We need the roof of a welded vehicle chassis, 60 a year. Positions are from its centre, in mm, and mirrored to all quarters unless signed.

- Below: side walls centred on y = 342.5 and end walls on x = 737.5, with tabs 40 × 5, 5 high, at x = 400 and y = 315. Bulkheads at x = 145 to 151.
- Above: a bench on M12 bolts at (600, 372), 2 kN each at worst. Their weld nuts have 14.8 spigots. Two 10 mm dowels at (632, −372) and (−568, −372).
- Covers on M6 screws at (150, 402), (450, 402), (540, 402), (715, 402), (797, 95), (797, 165) and (797, 320).
- Lamp brackets: two M5 bolts, 22 apart, centred on (765, 370), across the corner's diagonal. Display: M5 bolts at (+764, ±30).

The body's skin is at 860 × 465; stay 48 inside it. The harness is laid from above.

The bench bolts stand 27 mm outside the side walls, so the roof works as a short shelf there. In 8 mm S235, 2 kN × 27 mm over about 110 mm of width gives 54,000/1,170 = 46 MPa.

The plate is 1,614 × 824 mm, 53 mm inside the skin, and laser cut flat. Three windows open the chassis for the harness: two of 546 × 630 mm and one of 244 × 600 mm. The 52 mm strips between them lie over the bulkheads and are welded to them. The windows' rims have a 0.5 mm chamfer on both faces, because the laser leaves them sharp enough to cut the hands and cables that pass there. Slots of 42 × 5.8 mm take the walls' tabs and show each wall its place. They leave the tabs 2 mm of play lengthwise and 0.8 mm across, and the bulkheads have no tabs, so a jig holds the box square for welding.

The covers' screws go into 28 M6 threads in the plate, with eight turns each. The bench's weld nuts sit in 15 mm holes from below, because nobody can hold a nut there later. The two dowel holes are reamed, so the bench returns to the same place.

The part in build123d (millimetres):

```python
"""Top plate."""

import math
from functools import cache
from build123d import *

HALF_LENGTH, HALF_WIDTH, CORNER_R = 860, 465, 95
CORNER_X, CORNER_Y = HALF_LENGTH - CORNER_R, HALF_WIDTH - CORNER_R
COVER_SCREW_DEPTH = 63
LAMP_BRACKET_SCREWS = [(-11, 0), (11, 0)]
SIDE_COVER_SCREWS, END_COVER_SCREWS = [-450, -150, 150, 450], [-95, 95]
CORNER_SCREWS = [(-225, CORNER_R - COVER_SCREW_DEPTH), (-50, CORNER_R - COVER_SCREW_DEPTH), (CORNER_R - COVER_SCREW_DEPTH, -50), (CORNER_R - COVER_SCREW_DEPTH, -205)]
DISPLAY_SCREWS = [(x, 96) for x in (-30, 30)]
TOP_T, TOP_DEPTH = 8, 53
WALL_T, WALL_DEPTH = 5, 120
CORE_X, CORE_Y = HALF_LENGTH - WALL_DEPTH, HALF_WIDTH - WALL_DEPTH
TAB = 40
SIDE_TABS = [-400, 400]
CROSS_TABS = [-315, 315]
RISER_X = 600
RISER_BOLT_Y = 372
RISER_DOWEL_X = 32
WELD_NUT_HOLE = 15
CLEAR = {3: 3.4, 4: 4.5, 5: 5.5, 6: 6.6, 8: 9, 10: 11, 12: 13.5}
EDGE_BREAK = 0.5
QUARTERS = [(1, 1), (-1, 1), (-1, -1), (1, -1)]


def moved(spots, x, y, turn=0):
    c, s = math.cos(math.radians(turn)), math.sin(math.radians(turn))
    return [(x + u * c - v * s, y + u * s + v * c) for u, v in spots]


def circles(spots, diameter):
    """Round holes in the open sketch."""
    with Locations(*spots):
        Circle(diameter / 2, mode=Mode.SUBTRACT)


def windows(spots, length, width, radius):
    """Windows in the open sketch."""
    with Locations(*spots):
        RectangleRounded(length, width, radius, mode=Mode.SUBTRACT)


def both_ends(spots):
    return [(s * x, s * y) for s in (1, -1) for x, y in spots]


def tab_slots():
    windows([(x, s * (CORE_Y - WALL_T / 2)) for x in SIDE_TABS for s in (-1, 1)], TAB + 2, WALL_T + 0.8, 0.5)
    windows([(s * (CORE_X - WALL_T / 2), y) for y in CROSS_TABS for s in (-1, 1)], WALL_T + 0.8, TAB + 2, 0.5)


MODULE_DOWELS = [(s * RISER_X + RISER_DOWEL_X, -RISER_BOLT_Y) for s in (-1, 1)]


@cache
def make_top_plate():
    with BuildPart() as part:
        with BuildSketch():
            RectangleRounded(2 * (HALF_LENGTH - TOP_DEPTH), 2 * (HALF_WIDTH - TOP_DEPTH), CORNER_R - TOP_DEPTH)
            windows(both_ends([(447, 0)]), 546, 630, 30)
            windows([(0, 0)], 244, 600, 30)
            tab_slots()
            circles(both_ends([(x, HALF_WIDTH - COVER_SCREW_DEPTH) for x in SIDE_COVER_SCREWS] + [(HALF_LENGTH - COVER_SCREW_DEPTH, y) for y in END_COVER_SCREWS]), 6)
            circles(both_ends([(x, s * y) for x, y in moved(CORNER_SCREWS, CORNER_X, CORNER_Y) for s in (-1, 1)]), 6)
            circles(both_ends([(s * RISER_X, RISER_BOLT_Y) for s in (-1, 1)]), WELD_NUT_HOLE)
            circles(MODULE_DOWELS, 10)
            circles([(HALF_LENGTH - depth, y) for y, depth in DISPLAY_SCREWS], CLEAR[5])
            circles([spot for sx, sy in QUARTERS for spot in moved(LAMP_BRACKET_SCREWS, sx * CORNER_X, sy * CORNER_Y, -45 * sx * sy)], CLEAR[5])
        extrude(amount=TOP_T)
        rims = [rim for face in part.faces().filter_by(Axis.Z) for rim in face.inner_wires().sort_by(SortBy.LENGTH)[-3:]]
        chamfer([edge for rim in rims for edge in rim.edges()], EDGE_BREAK)  # hands and cables pass through the three windows
    return part.part


result = make_top_plate()
```
